The gear case that lifts a toy robot's arm needs its lid. Depths run from the seam with the case, positions from the 10 mm shoulder shaft, which ends 8.45 mm deep; four leads come out of its end and go on through the lid. Three 2 mm gear pins end 6.85 mm deep: 27.0 mm ahead and 11.7 below; 28.0 ahead and 0.3 below; 17.2 ahead and 3.7 above. The first gear ends 1.25 mm deep, with a wheel 18.7 mm across. The others end 7.45 and 10.35 mm short of the seam and must not creep toward the lid. A motor of 20 by 15 by 25 mm lies fore and aft in the seam, 23.6 mm below, its face 16.8 mm ahead; its tags stand 9.3 mm deep near its rear. A cam on the shaft, 2.45 to 5.45 mm deep, has a lobe reaching 14.6 mm, which must work a small leaf switch near each end of a quarter turn. Pin ends press with about 10 N. Yearly need: 100,000.

Everything enters the case along the shaft, so the lid is a shallow ABS tray, 9.25 mm deep with 1.4 mm walls, moulded in that direction.

Each pin ends in a blind bore in a 4.4 mm boss; 10 N on 2 × 5.3 mm is 0.9 MPa. The first gear's boss also limits its end play. Longer bosses could not hold the other two: a neighbouring wheel passes 2.15 mm from the axis of each of their pins, and the boss has a radius of 2.2. Two thin pegs, 6 mm off the pins, reach down to those gears instead.

Cut-out ribs cradle half the motor, and a window gives its tags room, since they stand deeper than the lid's floor. The switches sit 10 mm either side of the shaft, each on a screw post with a small peg that stops it turning. Short bosses outside give their screws depth.

A notch at the seam lets leads be laid in. Three columns outside the gear room take the closing screws.

CAD program (FreeCAD, mm):

```python
"""Arm case lid.

x runs along the shaft: the seam lies at x = -38.45, and depths run from there toward +x. The shaft's axis is at y = z = 0; ahead is -y, and up is +z.
"""

import math
import FreeCAD as App
import Part
from FreeCAD import Vector

THIN = 1.4  # of gear cases and ribs
CASE_R = THIN / 2
DRAFT = 1.0
SHUT_OFF = 4.0  # the lean of an edge along which the halves of a mould shut on each other
SCREW_D, SCREW_HEAD, SCREW_POST = 2.3, 4.4, 4.8
LID_FLOOR = 1.6
MODULE, ARM_MODULE = 0.5, 0.8
PINION = 10
WHEEL = 36
ARM_PINION = 16
ARM_WHEEL = 28
SHIFT = 0.3  # pinions have this shift, wheels its negative
FACE = 2.5
PIN_SEAT = 2.05
ARM_PIN = (-55.6, -31.6)
WORM_D = 6
WORM_MESH = 10.2
WORM_CENTRES = (WORM_D + MODULE * WHEEL) / 2 - SHIFT * MODULE
CAN = (20, 15, 25)
CAN_TAIL = 10
MOTOR_TAGS, TAG_WAY = (1.8, 3, 23.2), 4.5  # how far they stand out of one flat, apart from its middle, and behind the face; half the width of their way
SHAFT_D = 10
CLUTCH_X = 51
DOG_LENGTH = 5.5
CLUTCH_SPRING = 9.5
CAM_T = 3
ARM_SPLIT = -38.45
ARM_LID_X = -29.2
ARM_CASE = [(-40, -13), (-33.4, -29), (-20, -29), (-18.5, -35.3), (10.4, -35.3), (10.4, -19), (15.5, -14), (15.5, 22.8), (3, 22.8), (-12, 18.4), (-23, 16.6), (-40, 6)]
ARM_MOTOR_RIB = 1.1
ARM_MOTOR_PLAY = 0.2
ARM_COLUMNS = [(-42.5, -11), (18, 13), (18, -9)]
ARM_SWITCHES = [(10, -7.8), (-10, -7.8)]  # their screws; the leaves point up, on either side of the lobe
SWITCH_PEG = (5, 1.5)
ARM_NOTCH = (9, 16.2, -17, -12.8)


def spot(axis, a, b, h):
    """The point at height h along an axis; a and b are the other two coordinates, in the order x, y, z."""
    return Vector(h, a, b) if axis == "x" else Vector(a, h, b)


def rect(a0, a1, b0, b1):
    return [(a0, b0), (a1, b0), (a1, b1), (a0, b1)]


def polar(r, degrees, at=(0, 0)):
    return at[0] + r * math.cos(math.radians(degrees)), at[1] + r * math.sin(math.radians(degrees))


def outline(nodes, x, inset=0.0):
    """The corners of a closed counterclockwise sketch at x, set in by inset."""
    pts = [complex(*p) for p in nodes]
    ways = [(q - p) / abs(q - p) for p, q in zip(pts, pts[1:] + pts[:1])]
    moved = [p + inset * 1j * (u + v) / (1 + (u.conjugate() * v).real) for p, u, v in zip(pts, ways[-1:] + ways[:-1], ways)]
    return [Vector(x, p.real, p.imag) for p in moved]


def flat_face(points):
    """A plane face whose normal has the points run counterclockwise."""
    face = Part.Face(Part.makePolygon(points + points[:1]))
    normal = Vector(0, 0, 0)
    for p, q in zip(points[1:], points[2:]):
        normal += (p - points[0]).cross(q - points[0])
    if face.normalAt(0, 0).dot(normal) < 0:
        face.reverse()
    return face


def ruled(low, high):
    """A solid with flat sides between two sketches, the second further along +x."""
    loops = [low[::-1], high]
    for k in range(len(low)):
        loops.append([low[k - 1], low[k], high[k], high[k - 1]])
    return Part.makeSolid(Part.Shell([flat_face(loop) for loop in loops]))


def prism(nodes, start, end, draft=DRAFT, inset=0.0):
    """An extrusion along x that narrows from start to end by its draft."""
    lean = inset + abs(end - start) * math.tan(math.radians(draft))
    return ruled(outline(nodes, start, inset), outline(nodes, end, lean))


def turned(axis, at, *steps):
    """A revolve through (height, diameter)."""
    ends = [(steps[0][0], 0), *steps, (steps[-1][0], 0), (steps[0][0], 0)]
    side = (0, 1) if axis == "x" else (1, 0)
    section = Part.makePolygon([spot(axis, at[0] + side[0] * d / 2, at[1] + side[1] * d / 2, h) for h, d in ends])
    return Part.Face(section).revolve(spot(axis, *at, 0), spot(axis, 0, 0, 1), 360)


def peg(at, d, tip, root, draft=0.6):
    """A round post or cored hole, d across at its tip and wider at its root."""
    return turned("x", at, (tip, d), (root, d + 2 * abs(root - tip) * math.tan(math.radians(draft))))


def bore(axis, at, d, start, end):
    return turned(axis, at, (start, d), (end, d))


def tray(nodes, start, end, inset=0.0):
    """The outside of a gear case or, set in, its room: open at the start, and rounded so that the wall stays even."""
    solid = prism(nodes, start, end, 0.6, inset)
    edges = [e for e in solid.Edges if abs(e.CenterOfMass.x - start) > 1e-3]
    solid = solid.makeFillet(CASE_R if inset else CASE_R + THIN, edges).Solids[0]
    if solid.Volume < 0:
        solid.reverse()
    return solid


def notch(start, end, a0, a1, b0, b1):
    """A way through a wall that stands along the pull. One pair of its sides opens toward the start, for the mould to shut along them."""
    depth = abs(end - start)
    wider = depth * (math.tan(math.radians(SHUT_OFF)) - math.tan(math.radians(DRAFT)))
    mouth = rect(a0, a1, b0 - wider, b1 + wider)
    return ruled(outline(mouth, start), outline(rect(a0, a1, b0, b1), end, depth * math.tan(math.radians(DRAFT))))


def pilot(at, mouth, end):
    """A cored hole of 0.8 d for a thread-forming screw, with a lead-in."""
    d = 0.8 * SCREW_D
    return turned("x", at, (mouth - 0.2, d + 0.7), (mouth + 0.3, d), (end, d - 0.021 * abs(end - mouth)))


def sink_well(at):
    """The screw's hole and the room for its head."""
    seat = ARM_SPLIT + LID_FLOOR
    hole = SCREW_D + 0.3
    return turned("x", at, (ARM_SPLIT - 0.5, hole), (seat, hole), (seat, SCREW_HEAD + 0.5), (seat + 80, SCREW_HEAD + 2.2))


def switch_seat(at, x, root):
    """The post of a leaf switch's screw, and a rib to the peg that keeps it from turning."""
    y, z = at
    post = peg(at, SCREW_POST, x, root)
    rib = prism(rect(y - 0.95, y + 0.95, z, z + SWITCH_PEG[0] + 1.2), x, root, -0.6)
    return post.multiFuse([rib, peg((y, z + SWITCH_PEG[0]), SWITCH_PEG[1] - 0.05, x - 2.2, x + 0.5)])


def centres(a, b, module=MODULE):
    return module * (a + b) / 2


ARM_GEAR_3 = polar(centres(ARM_PINION, ARM_WHEEL, ARM_MODULE), 168)
ARM_GEAR_2 = polar(centres(PINION, WHEEL), 200, ARM_GEAR_3)
ARM_GEAR_1 = polar(centres(PINION, WHEEL), 275, ARM_GEAR_2)
ARM_MOTOR = (ARM_GEAR_1[0] + WORM_MESH, ARM_GEAR_1[1] - WORM_CENTRES)
CAM_X = CLUTCH_X - DOG_LENGTH - CLUTCH_SPRING
ARM_SWITCH_X = CAM_T - 0.1 - CAM_X


def cradle(start, end, grow=0.1):
    """The room of the arm's motor, which lies along y in the case's seam."""
    face, z = ARM_MOTOR
    r, flat = CAN[0] / 2 + grow, CAN[1] / 2 + grow
    rise = math.sqrt(r * r - flat * flat)
    a, b, top, c, d, bottom = [
        Vector(ARM_SPLIT + across, face + start, z + up)
        for across, up in ((flat, -rise), (flat, rise), (0, r), (-flat, rise), (-flat, -rise), (0, -r))
    ]
    sides = [Part.LineSegment(a, b), Part.Arc(b, top, c), Part.LineSegment(c, d), Part.Arc(d, bottom, a)]
    return Part.Face(Part.Wire([side.toShape() for side in sides])).extrude(Vector(0, end - start, 0))


def arm_case_half(start, end):
    """The lid from the seam at start to its outside at end, with the ribs that hold the motor."""
    face, z = ARM_MOTOR
    holders = [prism(rect(y - 0.6, y + 0.6, z - 12, z + 11), start, end, -0.6) for y in (face + 5, face + 19)]
    front = prism(rect(face - ARM_MOTOR_PLAY - ARM_MOTOR_RIB, face - ARM_MOTOR_PLAY, z - 12, z + 1.5), start, end, -0.6)
    half = tray(ARM_CASE, start, end).multiFuse([peg(at, 7.4, end, start) for at in ARM_COLUMNS])
    half = half.cut(tray(ARM_CASE, start - 0.1, end - THIN, THIN).cut([*holders, front]))
    return half.cut([
        cradle(3, 21),
        bore("y", (start, z), 6.3, face - 2.5, face + 1),
        bore("y", (start, z), CAN_TAIL + 0.4, face + CAN[2] - 1, face + CAN[2] + 3),
    ])


pins, inside, (face, z) = (ARM_GEAR_1, ARM_GEAR_2, ARM_GEAR_3), ARM_LID_X - THIN + 0.3, ARM_MOTOR
piece = arm_case_half(ARM_SPLIT, ARM_LID_X)
piece = piece.multiFuse([
    *(peg(at, 4.4, ARM_SPLIT + FACE / 2 + 0.3, inside) for at in pins),
    peg(polar(6, 120, ARM_GEAR_2), 2.6, -45.6, inside),
    peg(polar(6, 280, ARM_GEAR_3), 2.6, -48.65, inside),
])
piece = piece.multiFuse([
    *(switch_seat(at, ARM_SWITCH_X, ARM_LID_X - THIN / 2) for at in ARM_SWITCHES),
    *(peg(at, SCREW_POST, ARM_LID_X + 2, ARM_LID_X - THIN / 2) for at in ARM_SWITCHES),
])
piece = piece.cut([
    *(peg(at, PIN_SEAT, ARM_PIN[1] + 0.1, ARM_SPLIT, 0.55) for at in pins),
    *(pilot(at, ARM_SWITCH_X, ARM_LID_X + 2.5) for at in ARM_SWITCHES),
])
# the switches' leads are laid into this notch at the seam; the motor's reach its tags through the window
piece = piece.cut([
    bore("x", (0, 0), SHAFT_D + 0.4, -32, -27),
    prism(rect(*ARM_NOTCH), ARM_SPLIT - 0.1, ARM_SPLIT + 2.8),
])
piece = piece.cut(notch(ARM_SPLIT - 0.1, ARM_LID_X + 0.1, face + MOTOR_TAGS[2] - 2, face + CAN[2] + 4, z - TAG_WAY, z + TAG_WAY))
piece = piece.cut([sink_well(at) for at in ARM_COLUMNS])

result = piece.removeSplitter()
Part.show(result)
```
